A wiring loom runs from a drone's hub out through a hollow arm that folds. At the hub end of the arm's tube we need a closure that keeps spray out of the hub and takes the loom's pull, so that the connector doesn't.

- Tube end: 35 mm outside, 32.6 mm bore, cut square.
- Loom: 8 mm across, round, parallel to the tube, 6.4 mm below its axis, in line with its connector.
- Folding pulls the loom outward, away from the hub.
- A nylon cable tie, 3.6 mm wide, is available to grip the loom.
- With the tie cut, the loom must slide far enough toward the arm to unplug it, with the tube left in place. The plug's back is 19.5 mm from the tube's end, and the plug comes off after 7.7 mm.
- Wet, dusty air. 8,000 a year.

The pull is outward, so a flange on the hub side does the holding: 2 mm thick and 34.6 mm across, it bears on the tube's square end. Behind it a hollow plug reaches 6 mm into the bore. It is 33.4 mm across, 0.4 mm oversize on each side, and its 2 mm wall gives way easily on pushing in.

The loom passes through a 7.2 mm hole, 6.4 mm below the axis, which seals on its 8 mm sleeve. Rubber friction alone wouldn't hold it, so an 11 mm neck stands 7 mm out from the flange, long enough for the 3.6 mm tie. The tie draws the 1.9 mm wall tight on the loom.

The neck faces the hub, where a mechanic can reach it. With the tie cut, the loom slides and the plug comes off: flange and neck take 9 of the 19.5 mm behind it, and the 10.5 mm left is more than the 7.7 mm it needs. EPDM suits the weather, and the part is compression moulded, parted under its flange.

CAD program (CadQuery, mm):

```python
"""Root bung. Keeps spray out of the hub, and the fold's pull off the arm's plug: a tie draws its neck tight on the loom. The neck faces the hub:
with the tie cut, the loom slides through it and the plug comes off its outlet. x = 0 is the root tube's end."""

import cadquery as cq

TUBE_D = 35
PLATE_T = 2
RUBBER_GRIP = 0.4  # a side, wherever moulded rubber is pushed on or in
CLAMP_H = 20
PLATE_BOTTOM = -CLAMP_H - PLATE_T
STUB_RELIEF = 32.6
BUNG_L = 6
BUNG_WALL = 2
BUNG_NECK = 11
BUNG_NECK_L = 7
BOARD_T = 1.6
BOARD_POST = 10
BOARD_Z = PLATE_BOTTOM + BOARD_POST
XT60_H = 8
LOOM_D = 8
OUTLET_Z = BOARD_Z + BOARD_T + XT60_H / 2


def turned(profile):
    """A body of revolution from (station, radius) pairs."""
    return cq.Workplane("XZ").polyline(profile).close().revolve(360, (0, 0, 0), (1, 0, 0))


flange, grip = TUBE_D / 2 - 0.2, STUB_RELIEF / 2 + RUBBER_GRIP
outlet = cq.Workplane("YZ", origin=(0, 0, OUTLET_Z))
neck = outlet.circle(BUNG_NECK / 2).extrude(-BUNG_WALL - BUNG_NECK_L)
loom = outlet.circle(LOOM_D / 2 - RUBBER_GRIP).extrude(3 * BUNG_L, both=True)

bung = (
    turned([(-BUNG_WALL, 0), (-BUNG_WALL, flange), (0, flange), (0, grip), (BUNG_L - 1.5, grip), (BUNG_L, grip - 0.8), (BUNG_L, grip - BUNG_WALL), (1, grip - BUNG_WALL - 0.2), (1, 0)])
    .union(neck)
    .cut(loom)
)

result = bung
```
